- Sits in one cheek of a robot's forearm fork. Inside it runs the drive shaft for the tool's rotation; outside it the wrist pivots.
- Datum: the cheek's outer face, depths inward. Cheek: 8 mm thick, 30 mm bore, eight M3 screws on a 40 mm circle.
- Wrist side: a 30 × 47 × 9 ball bearing at depth 14.5 to 23.5, and a lip seal for a 30 mm shaft at depth 9 to 14.
- Shaft side: bearings 12 × 21 × 5 at depth 16.5 to 21.5, and 10 × 19 × 5 from depth 2 to 3 mm outside. Between them is a 10 × 17 × 4 lip seal that keeps grease from the belt.
- A 31 mm pulley turns 3.7 mm outside the cheek; its belt is 31 mm high over both strands.
- Load: up to 500 N radially from the wrist, which swings at 50 rpm at most.
- Annual quantity: 300.

Two sets of bearings must share one axis, so inside and outside belong on one turned piece. C45 takes a ground finish, which the outer seal needs as its track. The lip also needs at least 45 HRC, which C45 lacks as supplied, so the spigot must be induction hardened at depth 9 to 14 before it is ground.

The spigot is 29.98 mm across and 23.5 mm long. The same ground diameter locates in the cheek, runs under the seal and carries the wrist bearing. A wheel cannot grind into a sharp corner: the radius left there would ride on the edge of the cheek's bore, which has only 0.01 mm of play a side, and hold the flange off the cheek. So a relief groove runs beside the flange, 2 mm wide and 0.3 mm deep; the other 6 mm of the cheek's bore locate the spigot. Under 500 N, 11 mm from the cheek, the tube sees 5.5 N m. At a 30 × 21 mm section that is 3 MPa, and the 29.4 × 19 mm left at the groove is no weaker, so strength is ample.

Inside, a 17 mm land takes the small seal. The 21 mm seat opens from the inner end and the 19 mm seat from the outer end, so each bearing slides in and stops against the land.

The flange is 49 mm across and 3 mm thick, which leaves 0.7 mm to the pulley. Its eight M3 holes are countersunk, because cap heads would pass the belt with only 0.3 mm to spare.

The part in FreeCAD (millimetres):

```python
"""Bearing holder: z = 0 is the cheek's outer face and z runs outward, so the brief's depths are negative here."""

import math
import FreeCAD as App
import Part
from FreeCAD import Vector

LEAD_IN = 0.6
CLEARANCE = {3: 3.4}


def polar(radius, angle, u=0, v=0):
    return u + radius * math.cos(math.radians(angle)), v + radius * math.sin(math.radians(angle))


def circle_of(count, d, first=0, u=0, v=0):
    return [polar(d / 2, first + 360 * k / count, u, v) for k in range(count)]


def turned(profile):
    """A profile of (radius, z) revolved about z."""
    points = [Vector(r, 0, z) for r, z in profile]
    face = Part.Face(Part.makePolygon(points + points[:1]))
    return face.revolve(Vector(0, 0, 0), Vector(0, 0, 1), 360)


def sunk_hole(u, v, height, d, depth, sink):
    r = d / 2
    sink_depth = sink / 2 - r
    shank = Part.makeCylinder(r, depth + 1, Vector(u, v, height - depth - 1))
    head = Part.makeCone(r, sink / 2, sink_depth, Vector(u, v, height - sink_depth))
    return shank.fuse(head)


B6800 = (10, 19, 5)
B6801 = (12, 21, 5)
WRIST_SEAL = (10, 17, 4)
HOLDER_SPIGOT = 30
FORK_SIDE = 47
HOLDER_FLANGE = 3
HOLDER_FIT, HOLDER_BORE, LAND_TOP = HOLDER_SPIGOT - 0.02, WRIST_SEAL[1], HOLDER_FLANGE - B6800[2]
WRIST_BEARING_Y = -23.5  # inner face of the bearing on which the wrist turns, from the fork's middle; FORK_SIDE is the cheek's outer face from there
HOLDER_RELIEF = (2, 0.3)  # groove beside the flange, in which the grinding wheel runs out: width, depth


def make_bearing_holder():
    end, flange = -WRIST_BEARING_Y - FORK_SIDE, 49
    land = end + 2 + B6801[2]
    step = [(HOLDER_FIT / 2, -HOLDER_RELIEF[0]),
            (HOLDER_FIT / 2 - HOLDER_RELIEF[1], -HOLDER_RELIEF[0]),
            (HOLDER_FIT / 2 - HOLDER_RELIEF[1], 0)]
    outside = [(HOLDER_FIT / 2 - LEAD_IN, end), (HOLDER_FIT / 2, end + 1.6), *step,
               (flange / 2, 0), (flange / 2, HOLDER_FLANGE)]
    inside = [(B6800[1] / 2 + 0.4, HOLDER_FLANGE), (B6800[1] / 2, HOLDER_FLANGE - 0.4), (B6800[1] / 2, LAND_TOP),
              (HOLDER_BORE / 2 + 0.3, LAND_TOP), (HOLDER_BORE / 2, LAND_TOP - 0.8), (HOLDER_BORE / 2, land),
              (B6801[1] / 2, land), (B6801[1] / 2, end + 0.4), (B6801[1] / 2 + 0.4, end)]
    holes = [sunk_hole(u, v, HOLDER_FLANGE, CLEARANCE[3], HOLDER_FLANGE, sink=6.8)
             for u, v in circle_of(8, 40, 22.5)]
    return turned(outside + inside).cut(holes)


result = make_bearing_holder()
Part.show(result)
```
